Motor cables leave a robot's cast-iron column through an opening that a 2 mm stainless plate closes. Between plate and casting something must keep out water, oil mist and grit. The casting's machined pad is 136 × 104 mm with 12 mm corners. From its middle, the opening spans ±28 by ±32 mm with 14 mm corners, and four M5 screws at (±59, ±36) clamp the plate, together with the feet of a bent cable guard, which lie along the pad's short sides. At (41, 0) a brass earth spacer, 14 mm across, passes through to bare iron and must keep its metal contact. The plate comes off for cable work. 1,500 arms are built each year.

A few screws on a 2 mm plate give only modest pressure, so the seal has to be soft and wide. I use 1 mm NBR sheet, which stands oil and water. It is die cut, and near the screws it is squeezed to about 0.8 mm.

The outline covers the whole pad, with the same 12 mm corners, so the fitter can see that it lies straight. The window matches the casting's opening, and no rubber hangs into the cables' way.

The earth spacer gets a hole of 14.5 mm. The rubber clears it all round, so the spacer stands on iron and not on the gasket. Between that hole and the window 5.7 mm of rubber remains. This is the narrowest land, and it keeps water that creeps in along the spacer away from the opening. The screw holes are 5.5 mm and locate the sheet.

Four screws at the corners wouldn't seal the long sides. On this rubber a 2 mm plate presses only to about 45 mm from a screw, and the middle of each long side is 59 mm away. The short sides are better off, since the guard's feet stiffen the plate there. So the gasket has two more 5.5 mm holes at (0, ±42), for two more M5 screws. Midway between screws, the long sides are then 30 mm from the nearest. The holes leave 7 mm of rubber toward the window and as much toward the edge. I ask the casting's designer for two M5 threads there, 10 mm deep, and the plate's designer for two 5.5 mm holes. These two screws go in before the guard, which covers them.

The model, in CadQuery:

```python
"""Gland gasket."""

import cadquery as cq

GASKET_SHEET = 1
CLEAR = {3: 3.4, 4: 4.5, 5: 5.5, 6: 6.6, 8: 9, 10: 11, 12: 13.5, 16: 18}


def grid(width, height, x=0, y=0):
    return [(x + i * width / 2, y + j * height / 2) for i, j in ((-1, -1), (1, -1), (1, 1), (-1, 1))]


def pad(width, height, radius):
    return cq.Workplane("XY").rect(width, height).extrude(GASKET_SHEET).edges("|Z").fillet(radius)


GUARD_BOLTS = grid(118, 72)
GLAND_BOLTS = [(0, -42), (0, 42)]  # they press the plate down in the middle of its long sides
COLUMN_EARTH = [(41, 0)]
BAY_WINDOW = pad(56, 64, 14)
BAY_PAD = pad(136, 104, 12)
EARTH_WAY = 14.5

bolt_holes = cq.Workplane("XY").pushPoints(GUARD_BOLTS + GLAND_BOLTS).circle(CLEAR[5] / 2).extrude(GASKET_SHEET)
earth_hole = cq.Workplane("XY").pushPoints(COLUMN_EARTH).circle(EARTH_WAY / 2).extrude(GASKET_SHEET)

result = BAY_PAD.cut(bolt_holes).cut(earth_hole).cut(BAY_WINDOW)
```
